In a double-acting air cylinder of 50.8 mm bore, the piston has to travel 25.4 mm between two flat floors 38.7 mm apart, stop on them with 0.3 J, and pass up to 3.5 kN to the rod. It carries two U-cups of 2.38 mm section and a 2.5 x 1.5 mm guide strip. The rod, 19.02 mm across, has 11.5 mm of 3/8-24 thread in its end for a countersunk screw 19.05 mm long with an 18.8 mm, 82 degree head. Anaerobic adhesive locks rod and screw to the piston and seals the screw's hole between the two chambers. On the front floor a 27.07 mm bush stands up 1.7 mm and a 4 mm air hole opens 17.5 mm from the centre; the rear floor has its own air recess, 40 mm across, and both floors have O-ring grooves from 50 mm outward. Two thousand are made a year.

Thickness is what the travel leaves: 38.7 − 25.4 = 13.3 mm. Into it go two 3 mm U-cup grooves and a 2.65 mm strip groove between them, with end lands of 1.3 mm. The body is 50.3 mm across, so the strip touches the bore first.

Those end lands are too thin to take blows and reach just over the edges of the O-ring grooves. I bevel them by 0.3 mm, and the piston lands on a ring from 40 to 46 mm instead. Inside that ring the front has a 0.8 mm recess, so air reaches it when seated, and a relief 28.5 mm across and 2.1 mm deep that clears the bush by 0.4 mm.

The rod centres in a socket 3 mm deep. The screw sits 0.2 mm below the rear face and reaches 11.05 mm into the rod. The piston is turned from 6061-T6, with outside, grooves and socket cut in one chucking, then faced and countersunk in a second.

CAD program (CadQuery, mm):

```python
"""Piston."""

from math import radians, tan
import cadquery as cq

BORE = 50.8
STROKE = 25.4
GAP = 36.5  # between the discs that close the cylinder
EDGE = 0.3  # chamfer on rims and mouths
SEAT_DEPTH = 1.1  # of each floor below its disc's inner face
TUBE_L = GAP + 2 * SEAT_DEPTH
RECESS_D, RECESS_DEPTH = 40, 0.8  # lets air reach a seated piston
CUP_W = 2.38
CUP_GROOVE_W = 3
ROD_SIZE = 19.05
PISTON_D = BORE - 0.5
PISTON_T = TUBE_L - STROKE
PISTON_LAND = 1.3  # outside each seal groove
CUP_ROOT_D = BORE - 2 * CUP_W
STOP_D = CUP_ROOT_D  # the stop faces, 408 mm2 each, end here over solid metal
LAND_BEVEL = 0.3  # keeps the end lands off the discs
STRIP_T = 1.5
STRIP_D = BORE - 0.12  # running fit
STRIP_ROOT_D = STRIP_D - 2 * STRIP_T
STRIP_GROOVE_W = 2.65
RELIEF_D, RELIEF_DEPTH = 28.5, 2.1  # clears the bush
PISTON_GROOVES = [  # root diameter, lower flank, width
    (CUP_ROOT_D, PISTON_LAND, CUP_GROOVE_W),
    (STRIP_ROOT_D, (PISTON_T - STRIP_GROOVE_W) / 2, STRIP_GROOVE_W),
    (CUP_ROOT_D, PISTON_T - PISTON_LAND - CUP_GROOVE_W, CUP_GROOVE_W),
]
SOCKET_DEPTH = 3  # for the rod
SOCKET_Z = PISTON_T - RELIEF_DEPTH - SOCKET_DEPTH
SCREW_HEAD_D, SCREW_CONE, SCREW_RIM = 18.8, 82, 0.6
SCREW_SUNK = 0.2  # below the piston's rear face
SCREW_CLEAR_D = 10
SINK_D = SCREW_HEAD_D + 2 * (SCREW_SUNK + SCREW_RIM) * tan(radians(SCREW_CONE / 2))


r, stop_r = PISTON_D / 2, STOP_D / 2
outline = [(0, 0), (stop_r, 0), (r, LAND_BEVEL), (r, PISTON_T - LAND_BEVEL), (stop_r, PISTON_T), (0, PISTON_T)]
piston = (
    cq.Workplane("XZ")
    .polyline(outline)
    .close()
    .revolve(360, (0, 0, 0), (0, 1, 0))
    .edges(cq.selectors.RadiusNthSelector(-1))
    .chamfer(EDGE)
)

# Grooves for the two U-cups and the guide strip between them
for root_d, z, width in PISTON_GROOVES:
    groove = cq.Workplane("XY").workplane(offset=z).circle(BORE / 2).circle(root_d / 2).extrude(width)
    piston = piston.cut(groove)

# Air recess, relief for the bush, and the rod's socket
piston = (
    piston.faces(">Z").workplane(origin=(0, 0, PISTON_T)).hole(RECESS_D, RECESS_DEPTH)
    .faces(">Z").workplane(origin=(0, 0, PISTON_T)).hole(RELIEF_D, RELIEF_DEPTH)
    .faces(">Z").workplane(origin=(0, 0, PISTON_T)).hole(ROD_SIZE, PISTON_T - SOCKET_Z)
)
mouth_r, mouth_z = ROD_SIZE / 2 + 0.1, SOCKET_Z + SOCKET_DEPTH
socket_mouth = cq.selectors.BoxSelector(
    (-mouth_r, -mouth_r, mouth_z - 0.1), (mouth_r, mouth_r, mouth_z + 0.1), boundingbox=True
)
piston = piston.edges(socket_mouth).chamfer(EDGE)

# Countersunk hole for the piston screw
piston = piston.faces("<Z").workplane(origin=(0, 0, 0)).cskHole(SCREW_CLEAR_D, SINK_D, SCREW_CONE)

result = piston
```
